Oil from the return filter of a hydraulic power unit has to enter the tank without foaming, and must not run straight to the pump. Design the pipe that leads it down.

Measure from the lid's top face, on the filter's axis, with x to the right. The filter's spigot ends 22 mm below that face and has a parallel G3/4 thread inside, 16 mm deep. The tank floor is 413 mm down, and the lowest oil level 173 mm down. A baffle 205 mm high stands at x = 42 mm, with the pump's strainer beyond it. The left end wall is at x = -178 mm.

The pump sends 20 L/min, and there is almost no pressure left here. The oil may reach 60 °C. We build 200 units a year, each with one pipe.

The mouth has to stay under oil and point away from the baffle. I saw it from 26.9 x 2.6 mm steel tube, square above and at 45 degrees below, then turn and thread the square end G3/4. Turning to the thread's outside diameter takes only 0.23 mm a side off the tube. The thread then leaves 1.2 mm of wall, enough for a pipe that carries its own 0.5 kg.

The 21.7 mm bore has 370 mm², so 20 L/min runs at 0.9 m/s. With 330 mm of length on the axis, the slanted mouth lies 150 to 176 mm under the lowest oil level, and its tip stays 64 mm off the floor. The slant faces the left end wall. The oil must then turn back through that chamber, which gives air and dirt time to part from it before the baffle.

The parallel thread has to be sealed and locked. At the lowest level, 151 mm of oil hang in the pipe between the spigot's end and the tank's oil, and pull with 1.3 kPa. Friction at 60 °C gives back only about 0.3 kPa, so a dry thread would draw air into the oil. Nor would it stop with the slant the right way round. The fitter therefore puts anaerobic thread sealant on it, screws the pipe home, and backs it off by less than a turn until the slant faces the left end wall. The pipe then hangs at most 1.8 mm lower, and the cured sealant keeps it from turning. The steel stays bare, as the oil keeps rust off it.

The model, in FreeCAD:

```python
"""Return pipe. Threaded G3/4 at z = 0, and cut at a slant toward the left end wall.

Screwed home, its top end, z = 0, lies 6 mm below the lid's top face.
"""

import FreeCAD as App
import Part
from FreeCAD import Vector

G34 = (26.44, 1.814)
RETURN_PIPE_D, RETURN_PIPE_BORE, RETURN_PIPE_L, RETURN_PIPE_MITRE = 26.9, 21.7, 330, 45
RETURN_PIPE_THREAD, RETURN_PIPE_RUN_OUT, RETURN_PIPE_CHAMFER = 16, 4, 1.4


def disc(d, z0, z1):
    return Part.makeCylinder(d / 2, z1 - z0, Vector(0, 0, z0))


turned, foot = -RETURN_PIPE_THREAD - RETURN_PIPE_RUN_OUT, -RETURN_PIPE_L - RETURN_PIPE_D

pipe = disc(G34[0], turned, 0)
top_edge = [e for e in pipe.Edges if abs(e.CenterOfMass.z) < 1e-4]
pipe = pipe.makeChamfer(RETURN_PIPE_CHAMFER, top_edge)
pipe = pipe.fuse(disc(RETURN_PIPE_D, foot, turned)).removeSplitter()
pipe = pipe.cut(disc(RETURN_PIPE_BORE, foot, 0))

# The block below the slanted end
size = 4 * RETURN_PIPE_D
waste = Part.makeBox(size, size, size, Vector(-size / 2, -size / 2, -size))
waste.Placement = App.Placement(Vector(0, 0, -RETURN_PIPE_L), App.Rotation(Vector(0, 1, 0), RETURN_PIPE_MITRE))
pipe = pipe.cut(waste)

result = pipe
Part.show(result)
```
